Four of these parts hold each of two shelves in a −80 °C freezer chamber, so 16,000 are needed a year, and they must go in and come out by hand. The wall is 0.61 mm thick and has slots 5.6 wide and 8 high at a vertical pitch of 12.5, with 6 of free depth behind it. The shelf's side flange, 1.52 thick, rests on the part 0 to 4.5 from the wall; a shelf carries 200 N, which is 50 N on each part, and the chamber is thawed and wiped with detergent and 70% ethanol.

To come out by hand, the clip hooks over a slot's lower edge and is held by the load alone. It is a strip of stainless 304, 5 wide and 1.52 thick, sheared and bent on a multi-slide, which suits 16,000 a year, then tumbled to take off the sharp edges.

The hook is 6.5 high overall and passes the 8 mm slot when lifted. It stands one bend radius, 1.52, behind the wall, so the flat of the arm, not the curve, sits on the slot's edge.

The arm reaches 11 into the chamber, past the furthest place of the shelf's flange. Taking the load 5 from the wall, it sees 50 × 5 / (5 × 1.52² / 6) = 130 MPa.

The load also tips the clip inward at the top, so the strip turns down and back to a toe on the wall. The toe lies 14 to 15.5 below the seat, in the middle of the 4.5 high web between two slots, where it cannot slip into one.

The part in CadQuery (millimetres):

```python
"""Shelf clip. Hooks over a slot's lower edge; its toe bears on the wall one slot lower."""

import cadquery as cq

SKIN = 0.61
CLIP_W, CLIP_REACH, CLIP_DROP, CLIP_HOOK = 5, 11, 15.5, 5
SHELF_T = 1.52

behind = SKIN + 2 * SHELF_T
outer = [(behind, SHELF_T), (-CLIP_REACH, SHELF_T), (-CLIP_REACH, -CLIP_DROP)]
inner = [(behind - SHELF_T, 0), (SHELF_T - CLIP_REACH, 0), (SHELF_T - CLIP_REACH, SHELF_T - CLIP_DROP)]

clip = (
    cq.Workplane("XZ")
    .polyline([
        (behind, -CLIP_HOOK),
        *outer,
        (0, -CLIP_DROP),
        (0, SHELF_T - CLIP_DROP),
        *inner[::-1],
        (behind - SHELF_T, -CLIP_HOOK),
    ])
    .close()
    .extrude(CLIP_W / 2, both=True)
)

# Sheet bent at the corners with an inside radius of SHELF_T
for corners, radius in ((outer, 2 * SHELF_T), (inner, SHELF_T)):
    for x, z in corners:
        clip = clip.edges(cq.selectors.NearestToPointSelector((x, 0, z))).fillet(radius)

result = clip
```
